A painting robot carries its paint valves and pump in a box on the upper arm, and the box is made in two halves. This is the half that closes it on one side and on top.

Datum is the middle of the box on the arm's machined face, z away from the arm. The other half covers the floor and the wall at y +138, whose edge ends at z 438.5. Four square posts run across the box at x ±135, z 40 and 410; each ends at y -135 with an M6 thread. The arm has M8 threads at x -100 and 20, y -158. Side lids lie at x ±145.

A cloth cover passes at z 447 and is held by a 4 mm pad stuck on top. The contents weigh 6.4 kg and swing with the arm; this half shares their load. Solvent and paint may drip inside. 150 a year.

One sheet can be wall, roof and foot, so I fold it from 3 mm 5052-H32, which bends without cracking at an inside radius of 4 mm. Laser and brake need no tool of their own for 150 pieces.

The wall stands against the post ends at y -135 and takes four 6.6 mm holes for their screws. At the bottom the sheet turns outward into a foot that ends at y -172, so its two M8 screws can be reached with the box shut. With the foot on the arm, the wall carries load in its own plane instead of hanging from the other half.

The roof's underside is at z 440, 1.5 mm above the other wall's edge, and it runs out to y +138 to cover that edge. Its top at 443 leaves exactly the pad's 4 mm under the cloth. The sheet is 289 mm wide, half a millimetre short of each lid, so the lids seat on the posts.

The model, in build123d:

```python
"""Cabinet top."""

from collections import namedtuple
from types import SimpleNamespace as Sizes
from build123d import *

PITCH = {3: 0.5, 4: 0.7, 5: 0.8, 6: 1, 8: 1.25, 10: 1.5, 12: 1.75, 16: 2, 20: 2.5}
CLEAR = {3: 3.4, 4: 4.5, 5: 5.5, 6: 6.6, 8: 9, 10: 11, 12: 13.5, 16: 17.5}
Holes = namedtuple("Holes", "kind d depth places")


def facing(way, level=0):
    """The frame of a face that looks along "+X", "-Y" ...; its x is the piece's x, or y on the X faces."""
    k = "XYZ".index(way[1])
    normal = Vector(*(i == k for i in range(3)))
    return Location(Plane(normal * level, x_dir=(0, 1, 0) if k == 0 else (1, 0, 0), z_dir=normal * int(way[0] + "1")))


def spots(way, level, points):
    """Places on such a face, each given by the piece's other two coordinates."""
    k = "XYZ".index(way[1])
    return [Pos(*p[:k], level, *p[k:]) * facing(way) for p in points]


def grid(xs, ys):
    return [(x, y) for x in xs for y in ys]


def both(v, middle=0):
    return (middle - v, middle + v)


def raised(places, by):
    return [p * Pos(0, 0, by) for p in places]


def within(frame, places):
    return [frame * p for p in places]


def rod(d, z0, z1):
    return Solid.make_cylinder(d / 2, z1 - z0, Plane.XY.offset(z0))


def drill(table):
    """Cuts a table of holes from the part being built."""
    for kind, d, depth, places in table:
        cutters = [Solid.make_cone(0, d / 2, d / 2, Plane.XY.offset(-d / 2))] if kind == "cone" else [rod(d, -depth, 0)]
        if kind == "tap":
            cutters.append(rod(d - PITCH[d], -depth - 2 * PITCH[d], -depth))
        for cutter in cutters:
            add([p * cutter for p in places], mode=Mode.SUBTRACT)


Shaft = namedtuple("Shaft", "d length key")
MAIN_MOTOR = Sizes(name="Main motor", square=130, flange=12, pilot=(110, 5), circle=145, screw=(8, 25), length=210, tail=(92, 45), shaft=Shaft(22, 50, 6), rotor=(66, 95), sockets=18)
POST = Sizes(square=20, length=270, front=90, flank=60)
BoltCircle = namedtuple("BoltCircle", "d count size length")
MAIN_DRIVE = Sizes(name="Main", d=350, pilot=(280, 20), flange=42, nose=70, face=82, carrier=240, ratio=34.86, depth=78, chamber=56, module=1.5, teeth=(28, 118), band=(-52, -30), hub=38,
                   bolts=BoltCircle(316, 10, 12, 140), output=BoltCircle(180, 9, 16, 40), wheel_screws=BoltCircle(110, 6, 6, 20), sleeve=(126, 92), hollow=67, spigot=80, seal=(100, 10),
                   dowels=(90, 198), ports=(90, 270), master=-54, motor=MAIN_MOTOR,
                   dog=Sizes(angles=(-162, 54), flat=170, deep=30, screw=(12, 50), screws=26, dowel=(16, 30)), post=Sizes(t=25, neck=30, foot=(180, 40), screw=(12, 55), screws=74))
REGISTER = 5
TURRET_FAR = 92
ARM_NEAR = TURRET_FAR + MAIN_DRIVE.depth + MAIN_DRIVE.face - REGISTER
CABINET_SCREWS, CABINET_FOOT_SCREWS, CABINET_PORT = grid(both(60, -40), both(115)), grid(both(60, -40), [-158]), (-30, 0)
GLAND_D = 70  # of the gland in the arm's wall, through which hoses and cables enter the box
PAD_T, COVER_Y = 4, -200  # hook and loop pads; the cloth's flat near side
CABINET = Sizes(half=145, deep=ARM_NEAR - COVER_Y - PAD_T - 3, t=3, lid_t=1.5)
CABINET_POSTS = grid(both(CABINET.half - POST.square / 2), (40, CABINET.deep - 30))
Unit = namedtuple("Unit", "body dome ports screws")  # a bought block on z = 0, screwed from below, with its ports on top
COLOUR_CHANGER = Unit((60, 130, 45), None, dict(colour_a=(-15, -45), colour_b=(-15, -20), solvent=(-15, 5), valves=(15, -40), out=(0, 48)), 50)
GEAR_PUMP = Unit((60, 150, 50), None, dict(motor=(0, 55), inlet=(-16, -55), out=(16, -55)), 50)
PAINT_REGULATOR = Unit((55, 110, 30), (50, 32), dict(out=(0, -42), inlet=(0, 42)), 20)
VALVE_BLOCK = Unit((110, 56, 45), None, dict(zip(("pilot", "air", "dump", "valves", "trigger", "spray", "paint", "inlet"), grid((-39, -13, 13, 39), both(14)))), 18)
CHEEK = facing("-Y", POST.length / 2)
PAINT_UNITS = {"Colour changer": (COLOUR_CHANGER, CHEEK * Pos(-90, 260)), "Paint regulator": (PAINT_REGULATOR, CHEEK * Pos(0, 266)), "Gear pump": (GEAR_PUMP, CHEEK * Pos(90, 279)),
               "Valve block": (VALVE_BLOCK, CHEEK * Pos(30, 150))}


def unit_threads(u):
    return [Holes("thread", 6, 16, spots("-Z", 0, grid([0], both(u.screws))))]


def unit_screws(units, through):
    return [p for u, place in units.values() for p in raised(within(place, unit_threads(u)[0].places), through)]


CHEEK_Y, CABINET_WIDE = POST.length / 2 + CABINET.t / 2, POST.length / 2 + CABINET.t
PAINT_CABINET = Sizes(t=CABINET.t, radius=4, span=both(CABINET.half - 0.5), path=[(-POST.length / 2, CABINET.t / 2), (CHEEK_Y, CABINET.t / 2), (CHEEK_Y, CABINET.deep - 1.5)],
                      holes=[Holes("drill", CLEAR[8], CABINET.t, spots("+Z", CABINET.t, CABINET_SCREWS)), Holes("drill", GLAND_D + 10, CABINET.t, spots("+Z", CABINET.t, [CABINET_PORT])),
                             Holes("drill", CLEAR[6], CABINET.t, spots("+Y", CABINET_WIDE, CABINET_POSTS)), Holes("drill", CLEAR[6], CABINET.t, unit_screws(PAINT_UNITS, CABINET.t))])
CABINET_TOP = Sizes(t=CABINET.t, radius=4, span=PAINT_CABINET.span, path=[(CABINET_FOOT_SCREWS[0][1] - 14, CABINET.t / 2), (-CHEEK_Y, CABINET.t / 2), (-CHEEK_Y, CABINET.deep + CABINET.t / 2), (CABINET_WIDE, CABINET.deep + CABINET.t / 2)],
                    holes=[Holes("drill", CLEAR[6], CABINET.t, spots("-Y", -CABINET_WIDE, CABINET_POSTS)), Holes("drill", CLEAR[8], CABINET.t, spots("+Z", CABINET.t, CABINET_FOOT_SCREWS))])
s = CABINET_TOP

with BuildPart() as piece:
    with BuildSketch(Plane.YZ.offset(s.span[0])):
        with BuildLine():
            FilletPolyline(*s.path, radius=s.radius + s.t / 2)
        trace(line_width=s.t)
    extrude(amount=s.span[1] - s.span[0], dir=(1, 0, 0))
    drill(s.holes)

result = piece.part
```
